The drive pawl of an indexing head rocks on a pin that stands on one side of a swinging plate. The pin passes the whole indexing force to the pawl and keeps it in place.

What it has to fit and do:
- Plate: 8 mm thick, with a 10 mm hole, 61.6 mm from the spindle axis.
- Pawl: 11.5 mm thick with a 12 mm bore, lying against the plate's rear face. It rocks 14 degrees at each index and must not bind.
- Assembly is from the rear, through the pawl into the plate. A moving rack passes 4 mm in front of the plate.
- Force: 1,600 N across the pin, at the pawl's middle (55 N m on a 34.5 mm lever).
- Room: a brake spring and its screw reach out to 50.6 mm from the spindle axis, and the housing cover is 24 mm behind the plate.
- One million indexes, in grease; 300 pins a year.

Since a rack passes close in front of the plate, the pin ends flush there. It has its own head and a press fit, and needs no nut or clip. It is turned in 16MnCr5 and case-hardened, because the pawl rocks on it a million times.

The 10 mm shank fills the plate's 8 mm thickness. The 12 mm journal forms a shoulder that stops on the plate when the pin is pressed home. That fixes the space for the pawl at 11.8 mm, so an 11.5 mm pawl keeps 0.3 mm of play however hard the press pushes. The journal is 0.04 mm smaller than the bore.

The pin is held at one end only. The force acts 5.85 mm from the plate, and the 10 mm section there sees 1,600 x 5.85 / (π x 10³ / 32) = 95 MPa. Pressure in the pawl's bore is 1,600 / (12 x 11.5) = 12 MPa.

The head is 16 mm across and 3 mm thick. It passes the brake screw with 3 mm to spare.

The part in build123d (millimetres):

```python
"""Pawl pivot."""

from math import hypot
from build123d import *

PLAY = 0.04
TIGHT = 0.03
GLAND = 1.3
GLAND_W = 2
RELIEF_W, RELIEF = 3, 2.4
END_FLOAT = 0.1
CARRIER_AT = -48
CARRIER_T = 8
CARRIER_FACE = CARRIER_AT + CARRIER_T
PIVOT_D = 12
PIVOT_SHANK = 10
PIVOT_HEAD = (16, 3)
PAWL_AT = CARRIER_FACE + END_FLOAT
PAWL_T = 11.5  # it swings clear under the floating brake band and its spring


def chamfered(rows):
    """A turned outline as (radius, z) points, with its chamfers."""
    points = []
    for k, (d, z, *size) in enumerate(rows):
        for d2, z2, *_ in (rows[k - 1], rows[(k + 1) % len(rows)]) if size else ():
            share = size[0] / hypot((d2 - d) / 2, z2 - z)
            points.append(((d + (d2 - d) * share) / 2, z + (z2 - z) * share))
        if not size:
            points.append((d / 2, z))
    return points


PIVOT_L = PAWL_AT + PAWL_T - CARRIER_AT + 0.2
PIVOT_OUT = [(PIVOT_SHANK + TIGHT, 0, 0.5), (PIVOT_SHANK + TIGHT, CARRIER_T), (PIVOT_D - PLAY, CARRIER_T), (PIVOT_D - PLAY, PIVOT_L),
             (PIVOT_HEAD[0], PIVOT_L), (PIVOT_HEAD[0], PIVOT_L + PIVOT_HEAD[1])]


def turned(rows, reliefs=(), glands=()):
    with BuildPart() as piece:
        with BuildSketch(Plane.XZ):
            Polygon(*chamfered(rows), align=None)
            for grooves, across, width in (reliefs, RELIEF, RELIEF_W), (glands, 2 * GLAND, GLAND_W):
                for d, z in grooves:
                    with Locations((d / 2, z + width / 2)):
                        Rectangle(across, width, mode=Mode.SUBTRACT)
        revolve(axis=Axis.Z)
    return piece.part


rows = PIVOT_OUT
reliefs = ()
glands = ()

result = turned([(0, rows[0][1]), *rows, (0, rows[-1][1])], reliefs, glands)
```
